The carrier holds the cutting wheel of a tube cutter and is drawn toward the tube by a screw beside it. Datum: wheel axis along z, wheel's mid-plane z 0, tube toward −X.

- Wheel: 18 mm, bore 5, hub 9 across and 5 long.
- Its axle is a shoulder screw from below: 4.96 mm shoulder ending at z 3.5, M3 thread to z 8.2, head 7.5 across from z −6.4 to −8.2.
- Feed screw: M5 x 0.8 along X, at y 18.5.
- Guides: plates at z ±8.5. Each has a rib 7.7 wide at y 18.5, rising to z ±6.95, and beside it, from y 22.4, a slot 2.9 wide and reaching z ±10.5.
- At full feed a fixed block stands at x −15.5, beyond y 11.8. The slots' −X ends then stand at x −14.7.
- At full opening, 20 mm back from there, the slots' +X ends stand at x −5.5. They stop the carrier by its keys.

The wheel must cut 1.5 mm into 22 mm tube. The cut pushes it toward +X with 400 N. Copper dust, grease. 50,000 a year.

The screw pulls 18.5 mm beside the cut, so the carrier must resist 400 N × 18.5 mm = 7.4 N m. I give it a box 25 mm long, grooved 8 mm wide for the ribs, with a 9 by 2.5 mm key on each face to add bearing flank in the slots.

It is a zinc die casting, with slides coring the box and the fork. The guide faces stay as cast, so they get 0.3 mm of play: 16.7 mm of height between plates 17 apart.

The fork's front is cut flat 6.5 mm from the axis, which leaves 2.5 mm of wheel free. Its slot is 7.6 mm wide, wide enough for solid die steel. Pads inside it are cast with stock and slit to 5.1 mm, to locate the hub.

The feed thread is 10 mm long in its own boss. The axle seat is drilled in line through both legs, and the screw's head sinks into a recess.

The part in CadQuery (millimetres):

```python
"""Carrier."""

from math import sqrt
import cadquery as cq

PLAY = 0.2
SLIDE_PLAY = 0.3  # the feed slide runs as cast, from dies that hold 0.05 in a half and 0.2 across the parting
SEAM = 0.3
ROOT_R = 0.4
CAST_DRAFT = 1.5
PLATE_IN = 8.5
TUBE_Y = -1.5
BLOCK_X = -14.5
WHEEL_X = 19
FEED_IN = 18
FEED_D = 5
FEED_Y = 17
WHEEL_BORE = 5
HUB_L = 5
CARRIER_H, LOBE_R, WAIST_X = PLATE_IN - SLIDE_PLAY / 2, 8.5, 4
FORK_GAP, FORK_DEPTH, FORK_FRONT = 7.6, 9.5, -6.5
PAD_R, PAD_GAP_CAST, PAD_GAP = 5, 4.1, HUB_L + 0.1  # slit pads in the fork locate the wheel's hub
BOX_START, BOX_END, BOX_FRONT, BOX_BACK = BLOCK_X + FEED_IN - WHEEL_X, 9.5, 12, 26
NUT_Y, NUT_D, NUT_END, POCKET = FEED_Y - TUBE_Y, 8.2, 6.5, 11.2
GUIDE_W, GUIDE_Z = 8, 6.8
DRAIN_HOLE, DRAIN_D, DRAIN_DEPTH = (4.5, 20.7), 1.5, 2.2
NUT_START, WEB, REAR_POCKET = -3.5, 3.5, 9
KEY_END, KEY_L, KEY_W, KEY_Z = -5.5, 9, 2.5, 10.3
AXLE_SHOULDER_Z = -3.5
AXLE_HEAD_D = 7.5
AXLE_HEAD_Z = 6.4
AXLE_THREAD = 3
AXLE_RELIEF = 3.6


def rounded_rect(width, height, r):
    return cq.Sketch().rect(width, height).vertices().fillet(r)


def carrier_plan():
    """The lobe round the wheel's axle, joined to the box round the nut."""
    dx, dy = BOX_END - WAIST_X, BOX_FRONT + 1
    a, b = dx**2 + dy**2, WAIST_X * dx
    t = (sqrt(b**2 + a * (LOBE_R**2 - WAIST_X**2)) - b) / a  # where the waist's flank leaves the lobe
    waist = (WAIST_X + t * dx, t * dy)
    return (
        cq.Sketch()
        .arc((FORK_FRONT, -sqrt(LOBE_R**2 - FORK_FRONT**2)), (0.0, -LOBE_R), waist)
        .segment(waist, (BOX_END, BOX_FRONT + 1))
        .segment((BOX_END, BOX_FRONT + 1), (BOX_END, BOX_BACK))
        .segment((BOX_END, BOX_BACK), (BOX_START, BOX_BACK))
        .segment((BOX_START, BOX_BACK), (BOX_START, BOX_FRONT))
        .segment((BOX_START, BOX_FRONT), (FORK_FRONT, BOX_FRONT))
        .close()
        .assemble()
        .vertices("not(<X or >Y)")
        .fillet(3)
        .reset()
        .vertices("<X or >Y")
        .fillet(0.7)
        .reset()
    )


def carrier_front_core():
    """The fork's slot and the pocket round the nut boss."""
    section = (
        cq.Sketch()
        .rarray(1, PAD_GAP_CAST + PAD_R, 1, 2)
        .rect(2 * PAD_R, PAD_R)
        .reset()
        .vertices()
        .fillet(ROOT_R)
    )
    pads = (
        cq.Workplane(origin=(-2 * PAD_R, 0, 0))
        .slot2D(6 * PAD_R, 2 * PAD_R)
        .extrude(CARRIER_H, both=True)
        .intersect(
            cq.Workplane("YZ", origin=(FORK_FRONT - 5, 0, 0))
            .placeSketch(section)
            .extrude(LOBE_R - FORK_FRONT + 5, taper=0.8)
        )
    )
    slot = (
        cq.Workplane("YZ", origin=(BOX_END + 1, FORK_DEPTH - 15, 0))
        .placeSketch(rounded_rect(30, FORK_GAP, 2.5))
        .extrude(FORK_FRONT - BOX_END - 5, taper=0.8)
        .cut(pads)
    )
    boss = (
        cq.Workplane("YZ", origin=(NUT_START + WEB, NUT_Y, 0))
        .circle(NUT_D / 2)
        .extrude(NUT_END - NUT_START - WEB, taper=2)
    )
    nut_hole = (
        cq.Workplane("YZ", origin=(NUT_END, NUT_Y, 0))
        .circle(3.8 / 2)
        .extrude(NUT_START - NUT_END, taper=2)
    )
    return (
        cq.Workplane("YZ", origin=(BOX_END + 1, NUT_Y, 0))
        .placeSketch(rounded_rect(POCKET, POCKET, 0.6))
        .extrude(NUT_START + WEB - BOX_END - 1, taper=1)
        .cut(boss)
        .faces("<X")
        .edges()
        .fillet(ROOT_R)
        .union(nut_hole)
        .union(slot)
    )


def carrier_rear_core():
    return (
        cq.Workplane("YZ", origin=(BOX_START - 1, NUT_Y, 0))
        .placeSketch(rounded_rect(REAR_POCKET, REAR_POCKET + 1, 1.5))
        .extrude(NUT_START - BOX_START + 1, taper=CAST_DRAFT)
        .faces(">X")
        .edges()
        .fillet(ROOT_R)
    )


machined = True

groove = (
    cq.Workplane(origin=(0, NUT_Y, CARRIER_H))
    .rect(60, GUIDE_W)
    .extrude(GUIDE_Z - CARRIER_H, taper=1)
)
key = (  # runs in the plate's slot, where the feed's moment bears
    cq.Workplane(origin=(KEY_END - KEY_L / 2, NUT_Y + (GUIDE_W + KEY_W) / 2, CARRIER_H))
    .placeSketch(rounded_rect(KEY_L, KEY_W, ROOT_R))
    .extrude(KEY_Z - CARRIER_H, taper=1)
    .faces(">Z")
    .edges()
    .fillet(SEAM)
)
relief = (
    cq.Workplane(origin=(0, NUT_Y, GUIDE_Z))
    .placeSketch(rounded_rect(2 * BOX_END - 3, GUIDE_W - 1.5, 0.4))
    .extrude(-0.3)
)
axle_head = (
    cq.Workplane(origin=(0, 0, -CARRIER_H))
    .circle((AXLE_HEAD_D + 0.5) / 2)
    .extrude(PLAY - AXLE_HEAD_Z + CARRIER_H, taper=CAST_DRAFT)
)

carrier = (
    cq.Workplane()
    .placeSketch(carrier_plan())
    .extrude(CARRIER_H, taper=1)
    .faces(">Z")
    .edges()
    .fillet(0.4)
    .cut(groove)
    .union(key)
    .cut(relief)
    .mirror("XY", union=True)
    .cut(carrier_front_core())
    .cut(carrier_rear_core())
    .cut(axle_head)
)

if machined:
    axle_bore = (
        cq.Workplane(origin=(0, 0, -AXLE_SHOULDER_Z))
        .circle(WHEEL_BORE / 2)
        .extrude(-2 * CARRIER_H)
    )
    feed_bore = (
        cq.Workplane("YZ", origin=(0, NUT_Y, 0))
        .circle(FEED_D / 2)
        .extrude(2 * FEED_IN, both=True)
    )
    shoulder = cq.Workplane(cq.Plane((0, 0, -AXLE_SHOULDER_Z), (1, 0, 0), (0, 0, -1)))
    carrier = (
        carrier.cut(cq.Workplane().box(2 * LOBE_R, 2 * PAD_R + 1, PAD_GAP))
        .cut(axle_bore)
        .copyWorkplane(shoulder)
        .cskHole(AXLE_THREAD, AXLE_RELIEF, 90)
        .cut(feed_bore)
        .copyWorkplane(cq.Workplane(origin=(*DRAIN_HOLE, GUIDE_Z)))
        .hole(DRAIN_D, DRAIN_DEPTH)
    )

result = carrier
```
